Swings a gripper finger through 90°. Datum: pivot centre; x outward, z toward the fingertips, jaw shut.
- Pivot: shaft with a 5.02 mm seat 9.8 mm long and a shoulder 6 mm wide, 1 mm thick. It turns with the jaw.
- Thrust faces on both sides stand 12.1 mm apart.
- Link: 5.8 mm wide, eye radius 2.8 mm, on a 3.01 × 10 mm pin at x 1, z −8. It points inward and tilts from level to 31° upward. Force 590 N.
- Crosshead: when shut, it fills x below −4.3 between z −11.3 and −5.3; it rises as the jaw opens.
- Finger: seat 8 H7 wide, two M4 threads 4 and 12 mm below the jaw's end, which is at z 20.2. The finger is pushed outward by 94 N, 38 mm from the pivot.
- Both jaws should be one pattern.
- 1,600 a year.

A heel that takes 590 N at every closing needs a hard skin, and a lever that takes knocks needs a tough core. I mill the jaw from 16MnCr5, case-harden it, grind the fits and nickel-plate it.

The upper part is an H: a 4 mm web with an 8 mm channel on each side, so fingers can sit inside or outside. The channel flanks are milled to 0.015 mm either way, which can miss H7; a close-fitting finger may need easing. At the foot of the channels the two flanges, 2 × 9.7 mm each, carry 94 N × 34 mm, about 51 MPa.

The jaw is 12 mm wide, 0.1 mm free between the thrust faces. Both flanks have a recess for the shaft's shoulder, so one pattern serves left and right.

Below the pivot the inner side steps back to x −2.5 to clear the crosshead. A 6 mm fork takes the link; its roof rises inward at 22° to follow the link's tilt. The pin seat has a floor that stops the pin 1 mm under each flank, with a knock-out hole.

The model, in CadQuery:

```python
"""Jaw. Origin: middle of the pivot."""

import cadquery as cq
from math import radians, tan

EDGE = 0.3  # broken edges and lead-ins
MOUTH = 0.2
KNOCK_OUT = 1.5  # hole for a drift in the floor of a pin's seat
JAW_W, JAW_OUT, JAW_IN, JAW_TOP = 12, 4.5, -5.2, 20.2
WEB_OUT, WEB_IN = 1.65, -2.35
CHANNEL_W, CHANNEL_L, CHANNEL_R = 8, 16, 2  # 8 H7 finger seat
SEAT_M, SEAT_HOLES = 4, (4, 12)  # below the jaw's top
HEEL_X, HEEL_Z = 1, -8  # link pin
HEEL_END, HEEL_BEVEL = -10.8, 1.9
WAIST_X, WAIST_Z, WAIST_TOP = -2.5, -3.7, 2.3  # clears the crosshead
WAIST_R, HEEL_R = 3.5, 2
FORK_W, FORK_TOP = 6, -5.7
FORK_SLOPE = 22  # the fork's roof rises inward over the link
SHAFT_D = 5
SHOULDER_D, SHOULDER_T = 6, 1  # the shaft is pressed home against it
SHOULDER_SEAT_D, SHOULDER_SEAT_DEPTH = SHOULDER_D + 0.2, SHOULDER_T + 0.1  # in both flanks, so that the jaws are alike
SHAFT_SEAT_L = JAW_W - 2 * SHOULDER_SEAT_DEPTH
PIN_SEAT, PIN_L = 3, 10  # pressed home, a pin lies 1 under each flank of the jaw


def pin_seat(d, pin_length, width):
    """A seat across a piece of this width, whose floor stops the pin in the middle."""
    depth = (width + pin_length) / 2
    return (
        cq.Workplane("XY")
        .polyline([(0, 0), (d / 2 + EDGE, 0), (d / 2, EDGE), (d / 2, depth),
                   (KNOCK_OUT / 2, depth), (KNOCK_OUT / 2, width), (0, width)])
        .close()
        .revolve(360, (0, 0), (0, 1))
    )


def shaft_seat():
    half = [(SHOULDER_SEAT_D / 2, JAW_W / 2), (SHOULDER_SEAT_D / 2, SHAFT_SEAT_L / 2),
            (SHAFT_D / 2 + EDGE, SHAFT_SEAT_L / 2), (SHAFT_D / 2, SHAFT_SEAT_L / 2 - EDGE)]
    other_half = [(r, -y) for r, y in reversed(half)]
    return (
        cq.Workplane("XY")
        .polyline([(0, JAW_W / 2), *half, *other_half, (0, -JAW_W / 2)])
        .close()
        .revolve(360, (0, 0), (0, 1))
    )


def rounded_rect(width, height, r):
    return cq.Sketch().rect(width, height).vertices().fillet(r)


def fork_roof(x):
    return FORK_TOP + (JAW_OUT - x) * tan(radians(FORK_SLOPE))


jaw = (
    cq.Workplane("XZ", origin=(0, JAW_W / 2, 0))
    .polyline([(JAW_OUT, JAW_TOP), (JAW_IN, JAW_TOP), (JAW_IN, WAIST_TOP), (WAIST_X, WAIST_Z),
               (WAIST_X, HEEL_END + HEEL_BEVEL), (WAIST_X + HEEL_BEVEL, HEEL_END),
               (JAW_OUT - HEEL_BEVEL, HEEL_END), (JAW_OUT, HEEL_END + HEEL_BEVEL)])
    .close()
    .extrude(JAW_W)
    .edges(cq.selectors.NearestToPointSelector((WAIST_X, 0, WAIST_Z))).fillet(WAIST_R)
    .edges("|Y and <Z").fillet(HEEL_R)
    .edges("|Y and >Z").chamfer(EDGE)
    .faces("|Y").edges().chamfer(EDGE)
)

# A finger channel on each side of the web
for web, face in ((WEB_OUT, JAW_OUT), (WEB_IN, JAW_IN)):
    inward = cq.Plane(origin=(face, 0, JAW_TOP), xDir=(0, 1, 0), normal=(web - face, 0, 0))
    channel = (
        cq.Workplane(inward)
        .placeSketch(rounded_rect(CHANNEL_W, 2 * CHANNEL_L, CHANNEL_R))
        .extrude(abs(face - web))
    )
    mouth = (
        cq.Workplane(inward)
        .placeSketch(rounded_rect(CHANNEL_W + 2 * MOUTH, 2 * (CHANNEL_L + MOUTH), CHANNEL_R + MOUTH))
        .extrude(2 * MOUTH, taper=45)
    )
    jaw = jaw.cut(channel).cut(mouth)

# Fork for the link
fork = (
    cq.Workplane("XZ", origin=(0, FORK_W / 2, 0))
    .polyline([(JAW_OUT, FORK_TOP), (JAW_IN, fork_roof(JAW_IN)), (JAW_IN, HEEL_END), (JAW_OUT, HEEL_END)])
    .close()
    .extrude(FORK_W)
)
seat_holes = (
    cq.Workplane("YZ", origin=(WEB_IN, 0, JAW_TOP))
    .pushPoints([(0, -below) for below in SEAT_HOLES])
    .circle(SEAT_M / 2)
    .extrude(WEB_OUT - WEB_IN)
)

result = (
    jaw.cut(fork)
    .cut(seat_holes)
    .cut(shaft_seat())
    .cut(pin_seat(PIN_SEAT, PIN_L, JAW_W).translate((HEEL_X, -JAW_W / 2, HEEL_Z)))
)
```
